Quadcopter arms are square tubes, 25 mm outside with a 1.5 mm wall. At three places on each, a 3 mm plate on either flank is drawn against the tube by an M3 screw. Both screws lie on one line across the tube at mid-height, reach 4.5 to 5 mm past the flank, and pull with about 500 N. The plates have 3.2 mm holes. Design the piece that joins the two screws through the tube.

The plates must press on the tube. The piece is put in from one side, before the plates, and must not turn or fall out when only one screw is in. The tube can be drilled to suit.

Room, from the piece's own axis: at one place a 10 mm sleeve stands upright with its axis 9 mm away; at the others, wires pass 3.9 mm below. We need 4,800 a year.

Two screws on one line call for a bar threaded at both ends. It is turned from 6 mm aluminium, which clears the sleeve by 1 mm and the wires by 0.9 mm.

One drill of 2.5 mm goes right through, and M3 threads run 8 mm in from each end, more than the screws reach.

At 24.8 mm it is 0.2 mm shorter than the tube is wide. One end lies flush with the tube, so the whole gap is at the other: there the plate meets the tube first, and the bar draws the two plates together so that they nip it.

One end is stepped down to 5 mm over 1.5 mm, the thickness of the wall. This spigot sits in the smaller hole, the shoulder stops against the inside of the wall, and adhesive keeps the bar from turning under a single screw. The screw at this end is tightened first: one at the other end alone would pull the bar off its shoulder, and 500 N on the 19 mm² of adhesive round the spigot is 27 MPa, about all that an epoxy bears.

The spigot's end is the weakest face. With its 0.3 mm chamfer it offers 7 mm² round the plate's hole, so even all of the 500 N makes only 70 MPa.

The part in CadQuery (millimetres):

```python
"""Cross spacer."""

import cadquery as cq

LEAD_IN = 0.3
TUBE = 25
TUBE_WALL = 1.5
CROSS_D = 6  # the bar; SPACER_D is the diameter of its spigot
SPACER_D, SPACER_TAP, TAP_DRILL_M3 = 5, 8, 2.5
NIP = 0.2  # what stands inside a clamp is this much shorter than the tube is wide, so that the tube is squeezed
INSIDE_L = TUBE - NIP
d = CROSS_D
length = INSIDE_L
bore = TAP_DRILL_M3
spigot = SPACER_D
tap_depth = SPACER_TAP

result = (
    cq.Workplane("XY")
    .circle(spigot / 2)
    .extrude(length)
    .union(cq.Workplane("XY", origin=(0, 0, TUBE_WALL)).circle(d / 2).extrude(length - TUBE_WALL))
    .faces("<Z or >Z")
    .edges()
    .chamfer(LEAD_IN)
    .faces(">Z")
    .workplane(origin=(0, 0, length))
    .hole(bore)
    .faces(">Z")
    .workplane(origin=(0, 0, length))
    .hole(3, tap_depth)
    .faces("<Z")
    .workplane(origin=(0, 0, 0))
    .hole(3, tap_depth)
)
```
